- Shields the cable harness along the outside of a robot's lower arm from sheet edges and oil, and comes off for cable work.
- Four hexagon posts carry it. They stand 30 mm above two machined pads and have M6 threads in their ends, 72 mm apart across the arm and 470 mm apart along it.
- The harness runs midway between the posts, in clips that stand 24.6 mm above the pads, and leaves at both ends.
- The arm narrows here from about 170 mm wide at the lower end to 146 mm. Its rough cast surface lies 3 mm or more below the pads.
- Somebody will lean on the middle: allow 200 N.
- 600 a year.

A flat sheet would not survive being leaned on. Over the 470 mm between posts, 200 N gives 23.5 N·m, which in a flat strip 102 x 1.5 mm means over 600 MPa. With both long edges folded down, the same sheet sees about 50 MPa.

So the cover is a shallow channel of 1.5 mm DC01, 498 mm long, 102 wide and 24 deep, laser-cut with two folds. The flanges point toward the arm and close the sides of the cable run. They stop about 8 mm short of the pads' level, so they never have to fit the cast surface.

The ends stay open for the harness, which has over 5 mm of room above its clips. Four 6.6 mm holes match the posts.

The part in OpenSCAD (millimetres):

```openscad
// Arm cover. Its outer face lies on z = 0 and its flanges rise toward the arm; y runs up the arm from the shoulder's axis, 180 mm before the lower posts.

$fn = 96;
eps = 0.01;

BEND_K = 0.38;
CLEAR_6 = 6.6;

// The length of blank that a square fold takes.
function allowance(t) = PI / 2 * (1 + BEND_K) * t;

ARM_PADS = [180, 650];
ARM_POSTS = [-36, 36];
ARM_COVER_HALF = 48;  // where the radius of each fold begins

t = 1.5;  // sheet, and the inside radius of its folds
blank_half = 72;
corner = 4;
y0 = ARM_PADS[0] - 14;
y1 = ARM_PADS[1] + 14;
height = 2 * t + blank_half - ARM_COVER_HALF - allowance(t);

// A trough's section, with its lower corners rounded about the hinges of the folds.
module trough(r, top) {
    hull() {
        for (x = [-ARM_COVER_HALF, ARM_COVER_HALF])
            translate([x, 2 * t]) circle(r);
        translate([-ARM_COVER_HALF - r, 2 * t])
            square([2 * (ARM_COVER_HALF + r), top - 2 * t]);
    }
}

module channel() {
    translate([0, y1 + eps, 0])
        rotate([90, 0, 0])
            linear_extrude(y1 - y0 + 2 * eps)
                difference() {
                    trough(2 * t, height + 1);
                    trough(t, height + 2);
                }
}

// The cover seen from the side, with the free corners of its flanges rounded.
module side() {
    hull() {
        translate([y0, -1]) square([y1 - y0, 2]);
        for (y = [y0 + corner, y1 - corner])
            translate([y, height - corner]) circle(corner);
    }
}

difference() {
    intersection() {
        channel();
        rotate([90, 0, 90])
            linear_extrude(2 * blank_half, center = true)
                side();
    }
    for (x = ARM_POSTS, y = ARM_PADS)
        translate([x, y, -eps])
            cylinder(d = CLEAR_6, h = t + 2 * eps);
}
```
